A track trolley measures its way with a small wheel on an encoder's shaft, pressed on the rail by a spring. Design the wheel's body; the tyre is a bought O-ring, 42 x 4 mm, in nitrile rubber.

Measured from the outer face of the arm that holds the encoder:
- the shaft is 6 mm thick, ends at 13 mm and has a flat 2.5 mm from its axis;
- the tyre's middle must run at 18 mm, over the centre of the rail head;
- nothing may touch the arm.

The shaft's axis is 25 mm above the rail. The spring load is 14 N. The tyre must not creep round the body, since every slip becomes an error in distance. Rain and rail dust are normal. Yearly need: 20.

The tyre runs 5 mm beyond the shaft's end, so the wheel needs a boss on one side: 16 mm across and 10 mm long, from 3 to 13 mm off the arm. An M4 set screw in the boss presses on the shaft's flat. The rim beside it is 10 mm wide and carries the tyre in its middle.

Creep is stopped by the groove. Its floor is 43 mm in diameter, which stretches the 42 mm ring by about 2%. It is 3.6 mm wide, which pinches the 4 mm cord by 10%. The rim is 47 mm across, so the rubber stands at least 1.5 mm proud and metal stays off the rail.

Groove and reamed bore are turned in one chucking, because any runout between them would show as a ripple in the distance. The material is 6061, anodised against rain.

The model, in OpenSCAD:

```openscad
/*
Distance wheel. The groove stretches the tyre by 2% and pinches it by 10%, so that it can't creep.

z = 0 is the rim's outer face, 23 mm off the arm, and z counts toward the arm.
*/

$fn = 96;
eps = 0.01;

TRAIL_SHAFT = 6;
TYRE = [42, 4];

TYRE_ROOT = TYRE[0] + 1;
TYRE_GROOVE = [3.2, 6.8];

root = TYRE_ROOT / 2;
bore = TRAIL_SHAFT / 2;
start = TYRE_GROOVE[0];
end = TYRE_GROOVE[1];

rim = root + 2;
rim_width = 10;
rim_chamfer = 0.3;

hub = 8;
hub_end = 20;
hub_chamfer = 0.5;

tap_d = 4;  // M4
tap_depth = 6;
tap_z = 15;

module half_section() {
    polygon([
        [bore, 0],
        [rim - rim_chamfer, 0],
        [rim, rim_chamfer],
        [rim, start],
        [root, start],
        [root, end],
        [rim, end],
        [rim, rim_width - rim_chamfer],
        [rim - rim_chamfer, rim_width],
        [hub, rim_width],
        [hub, hub_end - hub_chamfer],
        [hub - hub_chamfer, hub_end],
        [bore, hub_end]
    ]);
}

module wheel() {
    difference() {
        rotate_extrude() half_section();

        // Tapped hole through one side of the hub, into the bore
        translate([hub + eps, 0, tap_z])
            rotate([0, -90, 0])
                cylinder(d = tap_d, h = tap_depth + eps);
    }
}

wheel();
```
